- Carries starting torque from a one-way clutch to the crankpin, and keeps the connecting rod from sliding off that pin. Distances run aft from the crankpin's end face.
- Crankpin: 6.85 mm off the crank axis. A sprung pin, 2.42 mm across with a tapered end, stands out of it.
- On the crank axis, from 2.45 mm: ball bearing, roller clutch, ball bearing, all of 6 mm bore, in a row 13.2 mm long. The first inner ring is 6.9 mm across.
- The clutch's rollers run directly on this part and ask for 60 HRC and h6.
- Crank chamber: 22 mm bore.
- 0.5 N m when starting; then it overruns at up to 25,000 rpm in oily fuel mist.
- Yearly need: 3,000.

The spindle is the clutch's inner race, which decides the material: 16MnCr5, turned, case hardened and ground to 5.996 mm. Disc and spindle are one piece, so no joint has to carry the torque.

The disc is 20.6 mm across, 0.7 mm clear of the chamber all round, and covers the crankpin. It is 2 mm thick and stands 0.25 mm off the pin's end. A 0.2 mm raised hub, 6.9 mm across, touches only the first bearing's inner ring.

A round notch, 2.7 mm wide and 1.2 mm deep, takes the sprung pin and leaves 0.8 mm of floor. It has no ramp, so disc and crank always turn together. The load there is 0.5 N m / 6.85 mm = 73 N. Its edge is broken by 0.2 mm to let the pin drop in, and the spindle's end is tapered to enter the bearings.

The model, in CadQuery:

```python
"""Starter disc. Z runs aft along the crank axis from the disc's front face, 0.25 mm aft of the crankpin's end; the crankpin lies toward +X."""

import cadquery as cq

STROKE = 13.7
THROW = STROKE / 2
WEB_D = 20.6
DISC_T = 2
DISC_HUB = 0.2
NOTCH_D, NOTCH_DEPTH, EDGE_BREAK = 2.7, 1.2, 0.2  # the drive pin snaps into this round notch, so the disc always turns with the crank
DISC_BEARING, CLUTCH, CLUTCH_GAP = (6, 10, 2.5, 6.9), (6, 10, 8), 0.1  # MR106 and HF0608
SPINDLE_FIT = -0.004
SPINDLE_L = CLUTCH[2] + 2 * (DISC_BEARING[2] + CLUTCH_GAP)
SPINDLE_R = (CLUTCH[0] + SPINDLE_FIT) / 2
HUB_TOP = DISC_T + DISC_HUB
TOP = HUB_TOP + SPINDLE_L

disc = (
    cq.Workplane("XZ")
    .polyline([
        (0, 0),
        (WEB_D / 2 - EDGE_BREAK, 0),
        (WEB_D / 2, EDGE_BREAK),
        (WEB_D / 2, DISC_T),
        (DISC_BEARING[3] / 2, DISC_T),
        (DISC_BEARING[3] / 2, HUB_TOP),
        (SPINDLE_R, HUB_TOP),
        (SPINDLE_R, TOP - 0.5),
        ((CLUTCH[0] - 0.5) / 2, TOP),
        (0, TOP),
    ])
    .close()
    .revolve(360, (0, 0), (0, 1))
)

notch = cq.Workplane("XY", origin=(THROW, 0, 0)).circle(NOTCH_D / 2).extrude(NOTCH_DEPTH)
disc = (
    disc.cut(notch)
    .edges(cq.selectors.NearestToPointSelector((THROW, 0, 0)))
    .chamfer(EDGE_BREAK)
)

result = disc
```
